Each jaw of a bomb disposal robot's gripper has two parallel finger plates. This part spans them and touches the object.

- The fingers' inside faces are 92 mm apart, and their straight ends are 64 mm long.
- Each finger has two M4 clearance holes, 40 mm apart and centred on that length, 14 mm behind the gripping face.
- The gripping face stands 3 mm proud of the fingers' edges at the tip and 2.2 mm at the other end, as the fingers' holes lean by 0.7 degrees to let the jaws' tips meet first; the fingers' back edges lie 22 mm or more behind it.
- A thin object is pressed with up to 250 N at the middle, a wide one with up to 650 N spread over the face.
- It meets rain, mud, sharp edges and solvents, and is hosed down.

200 a year.

A channel of 2 mm stainless 304 gives the face and both fixings in one piece, laser-cut and bent twice. It is 92 mm wide to fit between the fingers and 64 mm long like their ends. The flanges are 21 mm high, just inside the fingers' depth, and have two 4.5 mm holes each.

The steel is left bare. There is no lining to tear or soak up solvent, but the friction on a greasy object is low.

The face has nine 4.2 mm holes in three rows. Across the middle row 51 mm of metal is left. With the flanges taken as mere hinges, 650 N spread over the 90 mm span bends it with 7.3 N m, about 213 MPa, which is roughly where 304 yields. The bends and screws hold the edges stiffer than hinges, and that is the margin. The 250 N at the middle gives 164 MPa on the same basis.

The part in FreeCAD (millimetres):

```python
"""Jaw pad."""

import FreeCAD as App
import Part
from FreeCAD import Vector

CLEAR = {3: 3.4, 4: 4.5, 5: 5.5, 6: 6.6, 8: 9}
GRIP_T = 4
FRAME_Z = 50
PAD_X, PAD_Y, PAD_T, PAD_FLANGE, PAD_SCREWS = (59, 123), -13, 2, 21, [(71, 1), (111, 1)]
Y = Vector(0, 1, 0)
Z = Vector(0, 0, 1)


def holes(points, way, d, depth):
    """Round holes that start at the points and run along way."""
    return [Part.makeCylinder(d / 2, depth, Vector(*p), way) for p in points]


def bend_radius(thickness):
    return thickness if thickness < 3 else 4


def block(length, width, high, z, radius):
    """A block that stands on z, with its two long bottom edges rounded."""
    box = Part.makeBox(length, width, high, Vector(-length / 2, -width / 2, z))
    edges = [
        e for e in box.Edges
        if abs(e.CenterOfMass.z - z) < 1e-4 and abs(abs(e.CenterOfMass.y) - width / 2) < 1e-4
    ]
    return box.makeFillet(radius, edges)


def channel(length, width, high, thickness):
    """A U that stands on z = 0, by its outside sizes."""
    radius = bend_radius(thickness)
    outside = block(length, width, high, 0, radius + thickness)
    inside = block(length + 2, width - 2 * thickness, high, thickness, radius)
    return outside.cut(inside)


def make_jaw_pad():
    """A perforated channel between two fingers; it grips with its face at z = 0."""
    width, length = 2 * (FRAME_Z - GRIP_T), PAD_X[1] - PAD_X[0]
    pad = channel(length, width, PAD_FLANGE, PAD_T)
    cuts = holes([(x, y, 0) for x in (-20, 0, 20) for y in (-26, 0, 26)], Z, 4.2, PAD_T)
    cuts += holes([(x - sum(PAD_X) / 2, -width / 2, y - PAD_Y) for x, y in PAD_SCREWS], Y, CLEAR[4], width)
    return pad.cut(cuts)


result = make_jaw_pad()
Part.show(result)
```
